This is the tray under a rice mixer, where the box stands that catches the rice. We make 500 a year.

Take the front ends of the stand's two rails as zero, with heights from the rails' tops. The rails' outer faces are 454 mm apart. Cross ties level with their tops lie at 18, 198 and 378 mm. The bench is 28.5 mm below. Round legs begin 403 mm back. In each rail's outer side, 10 mm below the top, are M4 screws at 134 and 374 mm; their heads are 7 mm in diameter and 4 mm high, and are there to hold the tray.

The box is 400 mm wide and 460 mm long, and with its contents weighs 90 N. Its rear wall must come to rest 395 to 400 mm back, so that it lies under the drum. It may overhang in front. Expect vinegar, salt, and hands with a cloth every day.

Vinegar and salt call for stainless steel. The shape is a flat sheet with straight folds, so I cut it by laser from 1.5 mm sheet, fold it and polish it. Rails and ties support it, so it needs no ribs.

The tray is 460 mm wide and 403 mm long. Front and sides fold down to a 20 mm edge that fits over the stand. Inside, it measures 457 mm, which leaves 1.5 mm on each side of the stand. The edge ends 10 mm above the bench, so a cloth gets under it.

The rear folds up 30 mm as the stop for the box. Its front face is 396.5 mm back, and its rear face clears the legs by 5 mm. It is 430 mm wide, so it meets the box's full width.

Four 8.5 mm holes in the side flanges take the screw heads, which keep the tray from sliding or lifting. All cut edges are broken by 0.3 mm for the hands that wipe them. That includes the 4 mm notches where the folds meet at the two front corners: with only the lower flange edges and the rear edges broken, the cloth would still pass sharp edges there every day.

CAD program (FreeCAD, mm):

```python
"""Tray. Hands wipe it and lift it off, so all its cut edges are broken.

The rails' front ends are at y = -308 and their tops at z = 28.5; y runs to the rear, and z = 0 is the bench.
"""

import math
import FreeCAD as App
import Part
from FreeCAD import Vector

X = Vector(1, 0, 0)
Y = Vector(0, 1, 0)
TRAY_HALF, TRAY_FRONT, TRAY_REAR, TRAY_TOP, TRAY_T = 230, -313, 90, 30, 1.5
TRAY_EDGE, STOP_HALF, STOP_HIGH = 20, 215, 30
TRAY_BREAK = 0.3  # on all cut edges, also in the notches at the front corners
TRAY_HOLE = 8.5
RAIL_H = 20
RAIL_Y = -54
RAIL_TOP = TRAY_TOP - TRAY_T
RAIL_Z = RAIL_TOP - RAIL_H / 2
TRAY_SCREW_Y = 120


def rounded(rows):
    """A face through the right-angled corners (point, radius)."""
    corners, edges = [], []
    for k, (b, r) in enumerate(rows):
        u = (b - rows[k - 1][0]).normalize()
        v = (rows[(k + 1) % len(rows)][0] - b).normalize()
        p, q = b - u * r, b + v * r
        if r:
            middle = b + (v - u) * (r * (1 - math.sqrt(0.5)))
            edges.append((k, Part.Arc(p, middle, q).toShape()))
        corners.append((p, q))
    for k, (p, q) in enumerate(corners):
        edges.append((k + 0.5, Part.makeLine(q, corners[(k + 1) % len(corners)][0])))
    edges.sort(key=lambda item: item[0])
    return Part.Face(Part.Wire([e for k, e in edges]))


def folded(path, t, radius, normal, length):
    """A bent sheet that lies to the left of the path, seen against the normal; radius is the inside one."""
    right, left = [], []
    for k, b in enumerate(path):
        u = (b - path[k - 1] if k else path[1] - b).normalize()
        v = (path[k + 1] - b).normalize() if k + 1 < len(path) else u
        c = b + (normal.cross(u) + normal.cross(v)) * (t / (1 + u.dot(v)))
        turn = u.cross(v).dot(normal)
        radii = (0, 0) if abs(turn) < 1e-9 else (radius + t, radius) if turn > 0 else (radius, radius + t)
        right.append((b, radii[0]))
        left.append((c, radii[1]))
    return rounded(right + left[::-1]).extrude(normal * length)


def block(x, y, z):
    """A box between the limits x, y and z."""
    return Part.makeBox(abs(x[1] - x[0]), abs(y[1] - y[0]), abs(z[1] - z[0]), Vector(min(x), min(y), min(z)))


def creases(solid):
    """The sharp edges of a solid."""
    sharp = []
    for edge in solid.Edges:
        sides = [f for f in solid.Faces if any(edge.isSame(e) for e in f.Edges)]
        if len(sides) == 2:
            p = edge.valueAt((edge.FirstParameter + edge.LastParameter) / 2)
            a, b = [f.normalAt(*f.Surface.parameter(p)) for f in sides]
            if a.cross(b).Length > math.sin(math.radians(10)):
                sharp.append(edge)
    return sharp


def tray_blank():
    """Front and sides are folded down over the stand; the rear edge is folded up as the stop for the rice box."""
    bend, low = 2 * TRAY_T, TRAY_TOP - TRAY_EDGE
    y = TRAY_REAR - bend - 1
    sides = folded([Vector(TRAY_HALF, y, low), Vector(TRAY_HALF, y, TRAY_TOP), Vector(-TRAY_HALF, y, TRAY_TOP), Vector(-TRAY_HALF, y, low)],
                   TRAY_T, TRAY_T, -Y, y - (TRAY_FRONT + bend + 1))
    x = bend + 1 - TRAY_HALF
    front = folded([Vector(x, 0, TRAY_TOP), Vector(x, TRAY_FRONT, TRAY_TOP), Vector(x, TRAY_FRONT, low)],
                   TRAY_T, TRAY_T, X, -2 * x)
    x = -STOP_HALF
    stop = folded([Vector(x, 0, RAIL_TOP), Vector(x, TRAY_REAR, RAIL_TOP), Vector(x, TRAY_REAR, TRAY_TOP + STOP_HIGH)],
                  TRAY_T, TRAY_T, X, 2 * STOP_HALF)
    parts, holes = [front, stop], []
    parts.append(block((-TRAY_HALF, TRAY_HALF), (TRAY_FRONT, TRAY_FRONT + TRAY_T), (low, TRAY_TOP - bend - 1)))  # the flanges close at the corners, below the notches
    for side in (-1, 1):
        parts.append(block((side * TRAY_HALF, side * (TRAY_HALF - TRAY_T)), (TRAY_FRONT + TRAY_T + 0.3, 0), (low, TRAY_TOP - bend - 1)))
        for y in (-TRAY_SCREW_Y, TRAY_SCREW_Y):
            holes.append(Part.makeCylinder(TRAY_HOLE / 2, TRAY_T, Vector(side * TRAY_HALF, RAIL_Y + y, RAIL_Z), X * -side))
    tray = sides.multiFuse(parts).cut(Part.makeCompound(holes)).removeSplitter().Solids[0]
    corners = [e for e in tray.Edges if abs(e.CenterOfMass.z - TRAY_TOP - STOP_HIGH) < 0.01 and e.Length < TRAY_T + 0.1]
    return tray.makeFillet(2, corners).Solids[0]


blank = tray_blank()
result = blank.makeChamfer(TRAY_BREAK, creases(blank))
Part.show(result)
```
